Three equal cranks carry the platform of a laboratory shaker round a 16 mm circle at up to 300 rpm. Design the crank; one part serves all three places. Heights are from the underside of the housing, and x points from the main axis to the pin.

- Main bearings: a 6001 (bore 12) at 8 to 16 mm, already pressed into the housing, and a 6002 (bore 15) at 31 to 40 mm.
- A cap with a 27 mm hole covers the upper bearing. Its screw heads reach 43.7 mm high and come within 17.7 mm of the axis.
- Platform bearing: a 6201 (bore 12) at 66 to 76 mm, 8 mm off the axis.
- A pulley or a slotted disc rests on the crank at 56 mm. Both have a 16.5 mm hole round the pin's axis and M4 screws at (−9, ±7). The pulley centres by a 34.1 mm bore, from 46 to 56 mm.
- Side load 182 N over the three; lift 150 N or push down 460 N on one.
- 2400 a year.

Equal throws matter most here, since three unequal cranks under one platform would bind. The crank is turned from C45 bar: the journals in one chucking, then the pin in soft jaws bored 8 mm off centre, which repeat the throw on every piece.

The upper bearing sits between a 19 mm shoulder and a circlip, and so carries the lift. The tail is 11.97 mm and slips into the lower bearing with retaining compound. A press fit there would have to be driven home through the balls. A second circlip holds the platform's bearing on the pin.

The 34 mm collar centres the pulley. It fully supports the 16 mm neck, which reaches 16 mm from the axis, and passes inside the cap's screw heads at 17.7 mm. Two M4 holes, 8 mm deep, take the pulley or the disc.

The bearings set the diameters, not strength. If one crank took the whole side load, the 15 mm journal would see 182 N × 35.5 mm / 331 mm³ = 20 MPa.

CAD program (CadQuery, mm):

```python
"""Eccentric."""

import cadquery as cq

THROW = 8
WELL_H = 40
WELL_FLOOR = 8
JOURNAL_D = 15
PIN_D = 12
WIDE = 10
NARROW = 9
LOWER_W = 8
LEAD_IN = 0.5
FIT, TAIL_D, TAIL_TOP = 0.01, PIN_D - 0.03, WELL_FLOOR + LOWER_W + 1  # shafts k6; the tail is f7, and slips into the lower bearing with retaining compound
SHOULDER_D = 19
COLLAR_D = 34
NECK_D = 16
SHAFT_END, COLLAR_LOW, COLLAR_TOP, PIN_LOW, PIN_END = 4, 42, 56, 66, 80
CLIP_T, CLIP_GROOVE = 1.1, {12: 11.5, 15: 14.3}  # DIN 471
COLLAR_SCREWS, COLLAR_THREAD = ((-9, -7), (-9, 7)), 8


def rod(d, low, high, at=(0, 0)):
    return cq.Workplane("XY", origin=(*at, low)).circle(d / 2).extrude(high - low)


top = PIN_LOW + WIDE
journal = rod(JOURNAL_D + FIT, TAIL_TOP, WELL_H).faces("<Z").edges().chamfer(LEAD_IN)
tail = rod(TAIL_D, SHAFT_END, TAIL_TOP).faces("<Z").edges().chamfer(LEAD_IN)
pin = rod(PIN_D + FIT, PIN_LOW, PIN_END, (THROW, 0)).faces(">Z").edges().chamfer(LEAD_IN)

shaft = (
    journal
    .union(tail)
    .union(rod(SHOULDER_D, WELL_H, COLLAR_LOW))
    .union(rod(COLLAR_D, COLLAR_LOW, COLLAR_TOP))
    .union(rod(NECK_D, COLLAR_TOP, PIN_LOW, (THROW, 0)))
    .union(pin)
)

for d, low, at in ((JOURNAL_D, WELL_H - NARROW - CLIP_T, (0, 0)), (PIN_D, top, (THROW, 0))):
    groove = (
        cq.Workplane("XY", origin=(*at, low))
        .circle((d + 1) / 2)
        .circle(CLIP_GROOVE[d] / 2)
        .extrude(CLIP_T)
    )
    shaft = shaft.cut(groove)

screws = (
    cq.Workplane("XY", origin=(0, 0, COLLAR_TOP))
    .pushPoints(COLLAR_SCREWS)
    .circle(4 / 2)
    .extrude(-COLLAR_THREAD)
)

result = shaft.cut(screws)
```
